When a turntable's arm is parked, it leans on a small upright, and a latch plate on top of that upright locks it. Heights are from the top of the frame's base plate.

- Base plate: 6 mm acrylic, with a 3.4 mm hole. An M3 screw from below reaches 5.5 mm above the plate.
- A lift platform with an 8.8 mm hole slides along the upright between 6.5 and 13.7 mm, and is kept from turning by it.
- The arm's edge comes to rest against it at 11 to 20 mm.
- The latch plate's underside is at 21.5 mm. It is 3 mm thick, has a 5.2 mm hole, and must turn by hand but stay where it is left.
- An O-ring, 5 x 1.5 mm, and an M3 x 6 thumb screw are available for that friction.
- Light pushes by hand; 400 a year.

Three neighbours use the same upright, so a plain round post serves them all. It is turned from aluminium 6061 and anodised black, with an M3 thread in each end.

The main part is 8 mm across. That leaves 0.4 mm all round in the platform's hole, so the platform slides freely but can't turn far. The same smooth side stops the arm. It is 21.5 mm long, and its shoulder carries the latch plate.

Above it a 5 mm spigot is the plate's pivot. The spigot is 4.2 mm high, 1.2 mm more than the plate is thick. The thumb screw tightens on the spigot's end, not on the plate, and squeezes the 1.5 mm O-ring to 1.2 mm. The friction is therefore the same however hard the screw is turned. The threads are 8 mm deep, so neither screw bottoms.

CAD program (CadQuery, mm):

```python
"""Rest post."""

import cadquery as cq

PITCH = {2: 0.4, 3: 0.5, 4: 0.7, 8: 1.25}  # ISO metric coarse
POST_D = 8
POST_TAP = 8
PLATE_T, REST_L = 3, 21.5
REST_SPIGOT = 5, PLATE_T + 1.2  # the thumb screw seats on it, and squeezes an O-ring on to the latch plate


def tapped(d, depth, beyond=3):
    """A blind thread, drilled so many pitches deeper, with a 118 degree point: the cutter, up from the origin."""
    drill = d - PITCH[d]
    deep = depth + beyond * PITCH[d]
    return (
        cq.Workplane("XZ")
        .polyline([
            (0, 0),
            (d / 2, 0),
            (d / 2, depth),
            (drill / 2, depth),
            (drill / 2, deep),
            (0, deep + 0.3 * drill),
        ])
        .close()
        .revolve(360, (0, 0), (0, 1))
    )


d, high = REST_SPIGOT
tap = tapped(3, POST_TAP)
post = (
    cq.Workplane("XY")
    .circle(POST_D / 2)
    .extrude(REST_L)
    .edges("%CIRCLE")
    .chamfer(0.3)
    .faces(">Z")
    .workplane(origin=(0, 0, REST_L))
    .circle(d / 2)
    .extrude(high)
    .cut(tap)
    .cut(tap.mirror("XY").translate((0, 0, REST_L + high)))
)

result = post
```
